This rod carries the thrust of a 25 mm air piston to a tool plate. z = 0 is the end against the plate.

- Plate: flat back face; an M6 cap screw enters the rod by 13.3 mm, tightened to 8 N m.
- Piston: a 10.03 mm socket over z 63–68, and an M5 countersunk screw that enters by 9.7 mm, tightened to 6 N m. No air may leak through this joint.
- A lip seal for a 10 mm rod and a 10.03 mm bearing slide between z 9.9 and z 59. At assembly they pass over the plate end.
- The rod must be held while its screws are turned.
- Push 417 N; end-stop blow 2.5 kN, a pull at one end of travel and a push at the other; proof pressure 1.5 MPa.
- Yearly need: 3,000.

The seal wants a hard, polished surface, so I start from C45 cylinder bar, sold ground and chromed to 10 f8, and only work its ends. The length is 68 mm.

Since the seal goes on over the plate end, everything there must be gentle. The end has a 1 mm long cone, and the two spanner flats, 9 mm across, run out in 30 degree ramps instead of steps. They finish before z 6, clear of the seal's travel.

At the piston end an O-ring groove, 7.6 mm at its root and 2 wide, seals the socket with a 1.5 mm cord. It lies over the M5 thread and is the weakest place, with 25.7 mm² of steel. The screw's 6 N m presses on it with about 6 kN and the inward blow adds 2.5 kN, so up to 331 MPa, just under the 340 MPa at which normalised C45 yields.

The threads are 15 mm deep for the M6 and 12 mm for the M5.

The model, in FreeCAD:

```python
"""Piston rod. Along +Z from the end that bears on the plate. The rod seal passes over this end, so the flats run out in ramps."""

from math import radians, tan

import FreeCAD as App
import Part
from FreeCAD import Vector

STROKE = 40
EDGE, BREAK = 0.5, 0.3  # lead-in chamfer; broken edge
LEAD_ANGLE = 30  # of the ramps in which the flats run out, to the rod's axis
M5 = 5
M5_CORE = 4.2
M6 = 6
M6_CORE = 5
M6_CLEAR = 6.6
M5_MOUTH = 5.6
COLLAR_X = 4.2
COLLAR_L = 9.8
BUMPER_PROUD = 2
PISTON_SOCKET = 5
ROD_D = 10
ROD_BAR_D = 9.98
ROD_THREAD, ROD_DRILLED, TAIL_THREAD, TAIL_DRILLED = 15, 18, 12, 15
ROD_FLATS, ROD_FLATS_L = 9, 5  # for a spanner
ROD_LEAD_L = 1  # the cone that opens the rod seal
ROD_ORING_BACK = 3.3
ROD_ORING_ROOT = 7.6
ROD_ORING_W = 2
PLATE_T = 9
PLATE_GAP = 7
TOOL_X = -(STROKE + PLATE_GAP + PLATE_T)
ROD_X = TOOL_X + PLATE_T
PISTON_X = COLLAR_X + COLLAR_L + BUMPER_PROUD
ROD_L = PISTON_X + PISTON_SOCKET - ROD_X

ORIGIN, AXIS = Vector(0, 0, 0), Vector(0, 0, 1)


def half_section(*corners):
    """A face through (diameter, z) corners, to be revolved about Z."""
    points = [Vector(d / 2, 0, z) for d, z in corners]
    return Part.Face(Part.makePolygon(points + points[:1]))


def ring_section(inner, outer, z, width):
    """The half section of a plain ring or groove that begins at z."""
    return half_section((inner, z), (outer, z), (outer, z + width), (inner, z + width))


def tapped_hole(core, thread, mouth, drilled, threaded):
    """A drilled and tapped hole with a 90 degree countersink, from the origin along +Z."""
    return half_section(
        (0, 0),
        (mouth, 0),
        (thread, (mouth - thread) / 2),
        (thread, threaded),
        (core, threaded),
        (core, drilled),
        (0, drilled),
    ).revolve(ORIGIN, AXIS, 360)


rod = half_section(
    (0, 0),
    (ROD_BAR_D - 2 * BREAK, 0),
    (ROD_BAR_D, ROD_LEAD_L),
    (ROD_BAR_D, ROD_L - EDGE),
    (ROD_BAR_D - 2 * EDGE, ROD_L),
    (0, ROD_L),
).revolve(ORIGIN, AXIS, 360)
rod = rod.cut(ring_section(ROD_ORING_ROOT, ROD_D, ROD_L - ROD_ORING_BACK, ROD_ORING_W).revolve(ORIGIN, AXIS, 360))

rod = rod.cut(tapped_hole(M6_CORE, M6, M6_CLEAR, ROD_DRILLED, ROD_THREAD))
tail_hole = tapped_hole(M5_CORE, M5, M5_MOUTH, TAIL_DRILLED, TAIL_THREAD)
tail_hole.Placement = App.Placement(Vector(0, 0, ROD_L), App.Rotation(Vector(1, 0, 0), 180))
rod = rod.cut(tail_hole)

ramp = (ROD_D - ROD_FLATS) / 2 / tan(radians(LEAD_ANGLE))
flat = half_section((ROD_FLATS, 0), (ROD_D, 0), (ROD_D, ROD_FLATS_L + ramp), (ROD_FLATS, ROD_FLATS_L))
flat = flat.translated(Vector(0, -ROD_D, 0)).extrude(Vector(0, 2 * ROD_D, 0))
for turn in (0, 180):
    rod = rod.cut(flat.rotated(ORIGIN, AXIS, turn))

result = rod.removeSplitter()
Part.show(result)
```
